- Keeps the wire of two coils off the iron in one slot of a motor stator.
- Slot: 51 mm long. Its flanks lie 3 mm off the centre lines of two teeth that stand 30° apart, and start 21.2 mm from the motor's axis. Its floor is 34 mm out, measured along each tooth, with a shallow peak midway. Floor corners have a 0.55 mm radius.
- Coils: one round each tooth, so the slot holds one side of each of two. 0.45 mm enamelled wire between 22.2 and 33.5 mm out, drawn tight over the ends of the teeth.
- An end cap 5.8 mm wide sits on each tooth end, between two cheeks at those same radii.
- Proof voltage to the iron: 1.46 kV.
- The winding trips at 150 °C; the liner must bear 180 °C. Resin is poured round it later.
- 60,000 a year, twelve to a motor.

Every tenth of a millimetre here costs copper, so the liner is film: PPSU, 0.25 mm thick. It softens only near 220 °C, but how it ages at 180 °C is to be tested. At some 15 kV/mm that stands about 3.7 kV, against a test of 1.46 kV. The blank is cut flat and folded hot over a form, with 0.3 mm inside the corners so that it lies in the slot's 0.55 mm radii.

It follows both flanks and the peaked floor, and starts 0.3 mm behind the beginning of the flanks.

The wire presses hardest where it turns over the edge of the tooth. There each flank runs on 1.5 mm past the stack at both ends, as a tab. The tabs lie beside the narrower end cap and reach from 22.4 to 33.2 mm out, so they clear its cheeks. The two coils then trap the liner.

CAD program (OpenSCAD, mm):

```openscad
// Slot liner.

$fn = 96;

SHEET_T = 0.5;
SHEETS = 102;
TEETH = 12;
STACK_L = SHEETS * SHEET_T;
TOOTH_W = 6;
TOOTH_NECK = 21.2;
YOKE_IN = 34;
LINER_T = 0.25;
LINER_BEND = 0.3;
LINER_OVER = 1.5;
COIL_IN = 22.2;
COIL_OUT = 33.5;

HALF_PITCH = 180 / TEETH;
LINER_START = TOOTH_NECK + 0.3;
LINER_TAB = [COIL_IN + 0.2, COIL_OUT - 0.3];
eps = 0.01;

function turned(p, degrees) = [
    p[0] * cos(degrees) - p[1] * sin(degrees),
    p[0] * sin(degrees) + p[1] * cos(degrees)
];

// One side of a slot that lies along x, from the tooth's neck to the yoke.
function slot_side(inset, start) = [
    turned([start, TOOTH_W / 2 + inset], -HALF_PITCH),
    turned([YOKE_IN - inset, TOOTH_W / 2 + inset], -HALF_PITCH)
];

function mirrored(points) = [
    for (i = [len(points) - 1 : -1 : 0]) [points[i][0], -points[i][1]]
];

// The slot through the centres of the liner's bends.
module bend_centres() {
    inset = LINER_BEND + LINER_T;
    side = slot_side(inset, LINER_START - 1);
    polygon(concat(
        side,
        [[(YOKE_IN - inset) / cos(HALF_PITCH), 0]],
        mirrored(side)
    ));
}

// Opens the liner at the neck, square to both flanks.
module mouth() {
    side = [
        turned([LINER_START, TOOTH_W / 2 - 1], -HALF_PITCH),
        turned([LINER_START, TOOTH_W / 2 + LINER_T + eps], -HALF_PITCH)
    ];
    polygon(concat([[0, 0]], side, mirrored(side)));
}

module liner_section() {
    difference() {
        offset(r = LINER_BEND + LINER_T) bend_centres();
        offset(r = LINER_BEND) bend_centres();
        mouth();
    }
}

module tab() {
    rotate(-HALF_PITCH)
        translate([LINER_TAB[0], TOOTH_W / 2])
            square([LINER_TAB[1] - LINER_TAB[0], LINER_T]);
}

union() {
    linear_extrude(height = STACK_L)
        liner_section();

    // the flanks run on past the stack, where the wire is drawn over the tooth's edges
    translate([0, 0, -LINER_OVER])
        linear_extrude(height = STACK_L + 2 * LINER_OVER) {
            tab();
            mirror([0, 1]) tab();
        }
}
```
